Port side wall of a 34 kg underwater inspection vehicle, for 300 m in fresh and salt water; 40 a year.

- Datum: y aft of midships, z above the floor, mm. Neighbours meet the inner face with M5 threads and 4 mm pins, 6 long.
- Bar ends (-318, 276), (-305, 24), (319, 156): screws every 90° on a 32 circle, pins at 135° and 315°.
- Brackets (-135, 257), (240, 257), (178, 24), (178, 249): screws 28 × 16, pins ±14 in y. At (-42, 24): 76 × 20, pins ±38.
- Beams (±8, 178): screws ±9 in z, central pin.
- Pad (-251, 23): screws ±10 in z; pins ±10 in y, 9 higher.
- Rail (284, 14): screws ±12, pins ±4 in y.
- Hanger screw (-267, 181). Keys reach (-232, 185 ± 10.5) and (-279, 232) from outside.
- Accessories mount at an M5 thread (-276, 86) and a 5.5 hole (48, 34).
- A thruster jet crosses at y = 40 ± 53, above z = 304.
- The stern bar, which holds the tether's clamp, pulls up with 700 N, briefly.
- Nothing proud outside.

I rout this wall from 10 mm HDPE sheet. It needs no tool at 40 a year, does not corrode, and at 0.95 g/cm³ weighs nothing in water.

The outline is about 685 × 337 mm. Its top edge dips to z = 256 amidships, well under the jet. Two large windows open the plate below z = 232, and the forward one bares the two pivot screws at y = -232. The screw at (-279, 232) gets a 5.5 mm hole for its key.

All 41 fixing screws are countersunk from outside, so nothing stands proud, and 7 mm of plate stays under each head. The pins enter blind holes from inside, 4.1 mm wide and 6.5 mm deep, so they place each neighbour without breaking the outer face. The outer edges are rounded by 1.5 mm.

The stern bar's pull goes into a strip 49 mm wide between a narrow slot and the stern edge. 700 N over its 490 mm² is 1.4 MPa, even if this wall took it all. The bar's end tilts by 0.01 rad at most, which bends the 60 mm of strip above it by 4 × 1200 MPa × 0.01 × 5 / 60 = 4 MPa more. HDPE yields at about 25 MPa, so the strip holds a brief pull more than four times over. That figure does not cover a lasting pull, under which HDPE creeps.

The model, in build123d:

```python
"""Port plate, lying on its inner face: x here is the brief's y, y is its z, and the outer face is at z = 10."""

import functools
from collections import namedtuple
from math import cos, radians, sin
from build123d import *

UP = (0, 0, 1)
SIDES = (1, -1)
ON_BASE = (Align.CENTER, Align.CENTER, Align.MIN)
UNF = 11.11  # 7/16-20 UNF stem of miniature subsea bulkhead connectors
PITCH = {3: 0.5, 4: 0.7, 5: 0.8, 6: 1, 7: 0.75, 8: 1.25, UNF: 1.27}
CLEAR = {3: 3.4, 4: 4.5, 5: 5.5, 6: 6.6, 8: 9}
SINK = {3: 6.8, 4: 9, 5: 11.2}  # countersinks for ISO 10642 heads
DOWEL_D = 4
DOWEL_OUT = 6
Drilled = namedtuple("Drilled", "at along d depth sink flat ream tap thread", defaults=(0, False, False, 0, 0))


def tapped(at, along, size, thread):
    """A tapped hole, drilled three pitches deeper than its thread."""
    return Drilled(at, along, round(size - PITCH[size] + 0.01, 1), thread + 3 * PITCH[size], tap=size, thread=thread)


def dowel_hole(at, along, depth=DOWEL_OUT + 0.5):
    return Drilled(at, along, DOWEL_D + 0.1, depth, sink=DOWEL_D + 1)


def polar(r, angle, *rest):
    return (r * cos(radians(angle)), r * sin(radians(angle)), *rest)


def four(u, v, du, dv):
    return [(u + i * du, v + j * dv) for i in SIDES for j in SIDES]


PLATE_T = 10
PLATE_EDGE = 1.5
PLATE_OUTLINE = [(-362, 0, 24), (306, 0, 20), (343, 122, 80), (343, 337, 20), (152, 337, 40), (84, 256, 70), (-14, 256, 70),
                 (-78, 333, 45), (-240, 333, 200), (-358, 286, 24), (-278, 190, 130), (-278, 85, 130)]
PLATE_WINDOWS = [
    [(-274, 273, 12), (-80, 273, 14), (-88, 310, 18), (-228, 310, 100), (-274, 298, 12)],  # fore hand hole
    [(148, 278, 14), (316, 278, 16), (316, 314, 16), (166, 314, 18)],  # aft hand hole
    [(-268, 44, 10), (6, 44, 30), (32, 92, 60), (16, 142, 50), (-19, 164, 20), (-19, 232, 8), (-256, 232, 8), (-236, 180, 150), (-236, 98, 150)],
    [(46, 44, 10), (272, 44, 25), (286, 98, 40), (252, 140, 30), (252, 232, 8), (20, 232, 8), (20, 182, 20), (48, 156, 50), (66, 94, 90)],
    [(274, 142, 9), (294, 142, 9), (294, 238, 8), (274, 238, 8)]]
SPARE_SCREW, SPARE_HOLE = (-276, 86), (48, 34)  # mounting points for accessories; a screw keeps the tapped one clean
BARS = [(-318, 276), (-305, 24), (319, 156)]  # upper bow, lower bow, and the stern bar
COLLAR_SCREW_R = 16
COLLAR_SCREWS = [polar(COLLAR_SCREW_R, a) for a in range(0, 360, 90)]
COLLAR_DOWELS = [polar(COLLAR_SCREW_R, a) for a in (135, 315)]
FLOAT_Z = 272
STUD_YS = (-143, 240)
DECK_Y = -135
DECK_H = 30
DECK_Z = FLOAT_Z - DECK_H / 2
FOOT_PATTERN = (14, 8)  # half pitches of the four screws in each beam end and bracket foot
RAIL_Y = 284
RAIL_Z = 14
RAIL_SCREW = 12
RAIL_DOWEL = 4
PAD_Y = -251
PAD_Z = 23
PAD_SCREW = 10
PAD_ROW = 9
SADDLE_Y = 178
SADDLE_FOOT_ZS = (24, 249)
BEAM_Y, BEAM_T, BEAM_Z, BEAM_SCREW = -8, 12, 178, 9
CLEAT_W = 20
CLEAT_Y = BEAM_Y + (BEAM_T + CLEAT_W) / 2
CAN_Y = -42
CAN_FOOT_Z = 24
CAN_FOOT_PATTERN = (38, 10)
HANGER_SCREW = (-267, 181)
AUX_SCREW = (-279, 232)
Foot = namedtuple("Foot", "port starboard screws dowels")  # the copies that stand on the two side plates, and their fixings as (y, z)


def square_foot(port, starboard, y, z, pattern=FOOT_PATTERN):
    return Foot(port, starboard, four(y, z, *pattern), [(y + k * pattern[0], z) for k in SIDES])


FEET = {
    **{f"bar {i}": Foot(f"Bar collar-{2 * i - 1}", f"Bar collar-{2 * i}", *[[(y + u, z + v) for u, v in spots] for spots in (COLLAR_SCREWS, COLLAR_DOWELS)]) for i, (y, z) in enumerate(BARS, 1)},
    "shelf": square_foot("Float shelf-1", "Float shelf-2", STUD_YS[1], DECK_Z),
    "lower saddle": square_foot("Lower saddle-1", "Lower saddle-2", SADDLE_Y, SADDLE_FOOT_ZS[0]),
    "upper saddle": square_foot("Upper saddle-1", "Upper saddle-2", SADDLE_Y, SADDLE_FOOT_ZS[1]),
    "beam": Foot("Centre beam-1", "Centre beam-1", [(BEAM_Y, BEAM_Z + k * BEAM_SCREW) for k in SIDES], [(BEAM_Y, BEAM_Z)]),
    "cleat": Foot("Beam cleat-1", "Beam cleat-2", [(CLEAT_Y, BEAM_Z + k * BEAM_SCREW) for k in SIDES], [(CLEAT_Y, BEAM_Z)]),
    "pad": Foot("Tool pad-1", "Tool pad-2", [(PAD_Y, PAD_Z + k * PAD_SCREW) for k in SIDES], [(PAD_Y + k * PAD_SCREW, PAD_Z + PAD_ROW) for k in SIDES]),
    "rail": Foot("Ballast rail-1", "Ballast rail-1", *[[(RAIL_Y + k * half, RAIL_Z) for k in SIDES] for half in (RAIL_SCREW, RAIL_DOWEL)]),
    "canister": square_foot("Canister saddle-1", "Saddle spacer-1", CAN_Y, CAN_FOOT_Z, CAN_FOOT_PATTERN)}
DECK_FOOT = square_foot("Deck beam-1", "Deck beam-1", DECK_Y, DECK_Z)  # its screws and dowels pass through the hangers


def plate_holes(side):
    """From the outer face: the screws, and a way for the key to the screw that aims the auxiliary lamp"""
    spots = [*[(p, SINK[5]) for foot in (*FEET.values(), DECK_FOOT) for p in foot.screws], (HANGER_SCREW, SINK[5]), (AUX_SCREW, CLEAR[5] + 1), (SPARE_HOLE, CLEAR[5] + 1)]
    return [Drilled((*p, PLATE_T * (side > 0)), (0, 0, -side), CLEAR[5], PLATE_T + 2, sink=sink) for p, sink in spots]


def plate_jig_holes(side):
    """The dowel holes of the inner face, and the tapped mounting point."""
    return [*[dowel_hole((*p, PLATE_T * (side < 0)), (0, 0, side)) for foot in (*FEET.values(), DECK_FOOT) for p in foot.dowels],
            tapped((*SPARE_SCREW, PLATE_T * (side > 0)), (0, 0, -side), 5, PLATE_T + 2)._replace(sink=SINK[5])]


def outline(corners):
    """A polygon whose corners are rounded or chamfered."""
    with BuildSketch(mode=Mode.PRIVATE) as sketch:
        with BuildLine():
            Polyline(*[c[:2] for c in corners], close=True)
        make_face()
        for u, v, size in (c for c in corners if len(c) > 2):
            corner = sketch.vertices().sort_by_distance((u, v, 0))[0]
            if size > 0:
                fillet(corner, size)
            else:
                chamfer(corner, -size)
    return sketch.sketch


def drill(holes):
    """Cuts the holes in the part being built: drill point, thread at its major diameter, countersink."""
    for size in dict.fromkeys(hole[2:] for hole in holes):
        hole = Drilled(None, None, *size)
        with Locations(*[Plane(h.at, z_dir=h.along) for h in holes if h[2:] == size]):
            Cylinder(hole.d / 2, hole.depth, align=ON_BASE, mode=Mode.SUBTRACT)
            if not hole.flat:
                with Locations((0, 0, hole.depth)):
                    Cone(hole.d / 2, 0, 0.3 * hole.d, align=ON_BASE, mode=Mode.SUBTRACT)
            if hole.tap:
                Cylinder(hole.tap / 2, hole.thread, align=ON_BASE, mode=Mode.SUBTRACT)
            if hole.sink:
                Cone(hole.sink / 2, 0, hole.sink / 2, align=ON_BASE, mode=Mode.SUBTRACT)


@functools.cache
def side_plate_profile():
    with BuildSketch(mode=Mode.PRIVATE) as sketch:
        add(outline(PLATE_OUTLINE))
        for window in PLATE_WINDOWS:
            add(outline(window), mode=Mode.SUBTRACT)
    return sketch.sketch


side = 1
more_holes = ()

with BuildPart() as piece:
    extrude(side_plate_profile(), amount=PLATE_T, dir=UP)
    fillet(piece.faces().sort_by(Axis.Z)[-(side > 0)].edges(), PLATE_EDGE)
    drill([*plate_holes(side), *plate_jig_holes(side), *more_holes])

result = piece.part
```
